We need a finger-operated lock for a hand-turned worm shaft. The gear holds its load by itself; the lock only has to stop the shaft creeping under vibration, and it must never mark the shaft.

The steel shaft is 16.8 mm in diameter. Around it stands a fixed aluminium hub, 30 mm outside and 18 mm in the bore, with a radial M4 thread through its wall. The thread's axis lies 6.5 mm above the flat flange that the hub stands on. On the other side, the rim of a handwheel turns 15 mm from that axis. The operator backs the lock off by one turn, without tools, before turning the shaft.

Dry laboratory, 120 pieces a year.

The point presses on a running surface, so the screw has to be softer than the steel shaft. I choose C360 brass, which also turns cleanly from bar in one setup.

From the shaft's surface to the outside of the hub is 15 - 8.4 = 6.6 mm. The shank is 12 mm long, so about 5.4 mm remains under the head when the point touches. The head can't land on the hub first. The M4 thread covers the first 10 mm, and a 0.6 mm chamfer starts it in the hole.

The head is 12 mm across, which leaves 0.5 mm to the flange face beside it; a larger one would soon rub. At 6 mm high it gives finger and thumb a hold, and it stays well clear of the handwheel's rim.

The model, in CadQuery:

```python
"""Lock screw."""

import cadquery as cq

LEAD_IN = 0.5
LOCK_D, LOCK_L, LOCK_HEAD_D, LOCK_HEAD_L = 4, 12, 12, 6


def make_lock_screw():
    """Brass, so that its point does not mark the worm shaft."""
    return (
        cq.Workplane("XY")
        .circle(LOCK_D / 2)
        .extrude(LOCK_L)
        .faces("<Z")
        .chamfer(0.6)
        .union(
            cq.Workplane("XY", origin=(0, 0, LOCK_L))
            .circle(LOCK_HEAD_D / 2)
            .extrude(LOCK_HEAD_L)
            .faces("<Z or >Z")
            .edges()
            .chamfer(LEAD_IN)
        )
    )


result = make_lock_screw()
```
